Job: close the underside of a quadcopter's arm clamp and hold the battery. Positions are from the frame's centre, x forward.

- Four arms, 5 mm thick, lie on its upper face. M3 screws from below clamp them at (±18.7, ±19.4).
- Each arm has another M3 screw at (±26.5, ±10.75), its 5.7 mm head sunk in the arm. It must come out downward with this plate in place.
- Four more heads, 5.7 mm across, hang 1.35 mm below the upper face's level at (±10, ±10).
- A 200 g battery lies beneath on one strap, 20 mm wide and 2 mm thick, centred on x = 0 and running along y. In a crash it pulls down with 200 N.
- Two rubber pads, 7 mm along x, 20 mm along y and 2.5 mm thick, are glued to the lower face at x = ±17.5. They keep the battery off the clamp screws' heads, which stand 1.65 mm below that face, and leave the strap room to pass between.
- A landing puts 100 N up or down on a motor 97 mm out, which levers the arm's root against the plate.

It gets scraped, and pupils handle it, so no splinters. Keep it light; 400 a year.

The strap needs something to loop over, so the plate has two windows, 26.2 by 11.1 mm, with a 4 mm bar between them. In 2.5 mm sheet, 200 N on that bar gives about 810 N·mm if its ends are taken as free to turn, or 200 MPa. 7075-T6 yields at about 500, which leaves room.

The windows' outer corners are R3.1 round the four hanging heads, so those heads also locate the plate during assembly. The ends are scalloped beside the arms' other screws, so that each head comes out past the edge. Rounded lobes of R6.5 support the arms round the clamp screws.

It is routed from sheet. Pockets in the upper face leave 0.8 mm and take off weight. Ribs of full thickness beside them carry the strap's load to the clamp screws, and the face toward the battery stays flat. Edges are chamfered 0.3 mm on both faces, since a sharp one would chafe the strap.

The model, in build123d:

```python
"""Bottom plate."""

import math
from build123d import *

BOTTOM_T = 2.5
EDGE = 0.3  # chamfer on milled edges and holes
PLATE_FLOOR = 0.8
POCKET_R = 1.3
MOTOR_X, MOTOR_Y = 67.5, 70
ARM_L = math.hypot(MOTOR_X, MOTOR_Y)
ARM_SCREW_R = 27  # on the arm's own line
NUT_X, NUT_Y = ARM_SCREW_R * MOTOR_X / ARM_L, ARM_SCREW_R * MOTOR_Y / ARM_L
POST_Y = 10.75
STACK = 20  # the four hanging heads lie on a 20 x 20 pattern
M3_CLEAR = 3.2
HEAD_ROOM = 6.2  # round an M3 button head
CORNERS = [(1, -1), (-1, -1), (-1, 1), (1, 1)]  # front right, rear right, rear left, front left
CLAMP_HOLES = [(sx * NUT_X, sy * NUT_Y) for sx, sy in CORNERS]
LOBE_R = 6.5  # round the clamp screw
FLANK = NUT_Y - NUT_X + LOBE_R * math.sqrt(2)  # where the 45 degree flanks would cross x = 0
BOTTOM_END, BOTTOM_LOBE_X, BOTTOM_WAIST = 25, 25.8, 18
BOTTOM_QUARTER = [(BOTTOM_END, 7.4, 2), (21.7, POST_Y, 3.3), (BOTTOM_LOBE_X, 14.8, 2),  # a scallop for the arm's other screw
                  (BOTTOM_LOBE_X, BOTTOM_LOBE_X + FLANK, LOBE_R), (BOTTOM_WAIST - FLANK, BOTTOM_WAIST, 6)]
STRAP_BAR, STRAP_WINDOW = 4, STACK / 2 + HEAD_ROOM / 2
BOTTOM_WINDOW = [(STRAP_WINDOW, STRAP_BAR / 2, 2), (STRAP_WINDOW, STRAP_WINDOW, HEAD_ROOM / 2)]  # the front half of the left one
BOTTOM_POCKET = [(23.8, 6.9, POCKET_R), (20.2, 10.5, 3), (24.5, 14.9, POCKET_R), (24.5, 17.5, POCKET_R), (15.3, 14.5, POCKET_R)]
BOTTOM_WAIST_POCKET = [(13.5, 14.3, POCKET_R), (15.2, 17.5, 2), (14.6, 22.6, POCKET_R), (8.7, 16.9, 7)]  # its front half


def both_sides(half):
    """A whole outline from the corners of its left half."""
    return half + [(x, -y, r) for x, y, r in reversed(half) if y]


def four_ways(quarter):
    """A whole outline from the corners of its front left quarter."""
    return both_sides(fore_and_aft(quarter))


def fore_and_aft(half):
    """A whole outline from the corners of its front half."""
    return half + [(-x, y, r) for x, y, r in reversed(half)]


def rounded(corners):
    """A polygon with each corner (x, y, radius) rounded."""
    with BuildSketch(mode=Mode.PRIVATE) as outline:
        with BuildLine():
            FilletPolyline([(x, y) for x, y, _ in corners], radius=[r for _, _, r in corners], close=True)
        make_face()
    face = outline.face()
    return face if face.normal_at().Z > 0 else -face


def all_round(corners):
    """A rounded polygon and its mirror images, left and right, fore and aft."""
    images = {frozenset(image): image for sx, sy in CORNERS for image in [[(sx * x, sy * y, r) for x, y, r in corners]]}
    return Sketch([rounded(image) for image in images.values()])


with BuildPart() as plate:
    extrude(rounded(four_ways(BOTTOM_QUARTER)), BOTTOM_T)
    extrude(all_round(fore_and_aft(BOTTOM_WINDOW)), BOTTOM_T, mode=Mode.SUBTRACT)
    with Locations(CLAMP_HOLES):
        Hole(M3_CLEAR / 2)
    chamfer(plate.faces().filter_by(Axis.Z).edges(), EDGE)  # on both faces, so that no edge chafes the strap
    # Pockets in the upper face
    for pocket in (both_sides(BOTTOM_POCKET), fore_and_aft(BOTTOM_WAIST_POCKET)):
        extrude(Pos(Z=PLATE_FLOOR) * all_round(pocket), BOTTOM_T, mode=Mode.SUBTRACT)

result = plate.part
```
